- First reduction wheel of a servo, driven by the motor's pinion.
- Motor pinion: brass, 14 teeth, module 0.3, 20°, profile shift +0.5, axis 13 mm away, 30 mN·m at stall, 18,600 rpm at most. The ratio is 72:14.
- It turns a hardened pinion on its own axis. The pinion's lower end has 12 stub teeth of module 0.4, ground to 4.8 mm over 1.2 mm of length, roots 4.16 mm.
- Heights from the gearbox floor: a thrust flange ends at 0.3 mm, the stub teeth start at 0.4 mm, and another wheel passes at 2.0 mm.
- Room: 11.2 mm radius, set by a screw post.
- Greased for life; 50,000 a year.

The load is small: 0.030 / 0.0021 = 14 N at the teeth. At module 0.3 and 1.2 mm of face that is about 130 MPa with a form factor of 0.3. The wheel can be a plain disc, 1.2 mm thick, of stainless 420 left soft.

Seventy-two and fourteen teeth give 12.9 mm centres without shift. The pinion has +0.5, so this wheel gets −0.16, and together they open the mesh to the 13 mm required. The tips are 22.1 mm across, which clears the screw post by 0.15 mm.

The bore is broached to the pinion's stub teeth and only 0.02 mm tight over their tips. A countersink on the upper side leads the pinion in. The disc is turned and parted off in one holding, then hobbed on its bore so that it runs true at 3,600 rpm.

The model, in CadQuery:

```python
"""Wheel 1. z = 0 is its underside, 0.4 mm above the gearbox floor."""

import math
import cadquery as cq

# gears: module, teeth, shift, tip
PRESSURE_ANGLE = 20
WHEEL_1 = (0.3, 72, -0.16, 22.1)
PINION_1 = (0.4, 12, 0.45, 5.9)
BACKLASH = 0.03  # off each gear's teeth
WHEEL_1_FACE = 1.2
EDGE = 0.15  # chamfer of the small turned pieces
# d, pilot, tight: a pinion's teeth, ground down, press into its wheel's toothed bore
STUB_1 = (4.8, 4.3, 0.02)


def polar(r, radians):
    return r * math.cos(radians), r * math.sin(radians)


def toothed(gear):
    """The outline of a gear's involute teeth, one of which stands on +x; they reach just past the tip circle."""
    module, teeth, shift, tip = gear
    pitch_r, angle, step = module * teeth / 2, math.radians(PRESSURE_ANGLE), 2 * math.pi / teeth
    base_r, root_r, tip_r = pitch_r * math.cos(angle), pitch_r + module * (shift - 1.25), tip / 2 + 0.02
    at_pitch = (module * (math.pi / 2 + 2 * shift * math.tan(angle)) - BACKLASH) / (2 * pitch_r)

    def half_tooth(r):
        roll = math.acos(min(base_r / r, 1))
        return at_pitch + (math.tan(angle) - angle) - (math.tan(roll) - roll)

    start = max(root_r, base_r)
    radii = [start + (tip_r - start) * (k / 4) ** 1.5 for k in range(5)]
    half_root = half_tooth(start)
    outline = cq.Workplane("XY").moveTo(*polar(root_r, -half_root))
    for k in range(teeth):
        middle = k * step
        rising = [polar(r, middle - half_tooth(r)) for r in radii]
        falling = [polar(r, middle + half_tooth(r)) for r in reversed(radii)]
        if root_r < base_r:
            outline = outline.lineTo(*rising[0])
        outline = (
            outline.spline(rising[1:], includeCurrent=True)
            .lineTo(*falling[0])
            .spline(falling[1:], includeCurrent=True)
        )
        if root_r < base_r:
            outline = outline.lineTo(*polar(root_r, middle + half_root))
        outline = outline.threePointArc(
            polar(root_r, middle + step / 2), polar(root_r, middle + step - half_root)
        )
    return outline.close()


stub_d, pilot_d, tight = STUB_1
tip_r, pilot_r, mouth_r = WHEEL_1[3] / 2, pilot_d / 2, stub_d / 2

# the turned blank, its bore countersunk above
blank = (
    cq.Workplane("XZ")
    .polyline([
        (pilot_r, 0),
        (tip_r - EDGE, 0),
        (tip_r, EDGE),
        (tip_r, WHEEL_1_FACE - EDGE),
        (tip_r - EDGE, WHEEL_1_FACE),
        (mouth_r, WHEEL_1_FACE),
        (pilot_r, WHEEL_1_FACE - (mouth_r - pilot_r)),
    ])
    .close()
    .revolve(360, (0, 0, 0), (0, 1, 0))
)

# the bore is tight on its pinion's stub teeth
stub = toothed(PINION_1).extrude(WHEEL_1_FACE).intersect(
    cq.Workplane("XY").circle((stub_d - tight) / 2).extrude(WHEEL_1_FACE)
)

wheel = blank.intersect(toothed(WHEEL_1).extrude(WHEEL_1_FACE)).cut(stub)

result = wheel
```
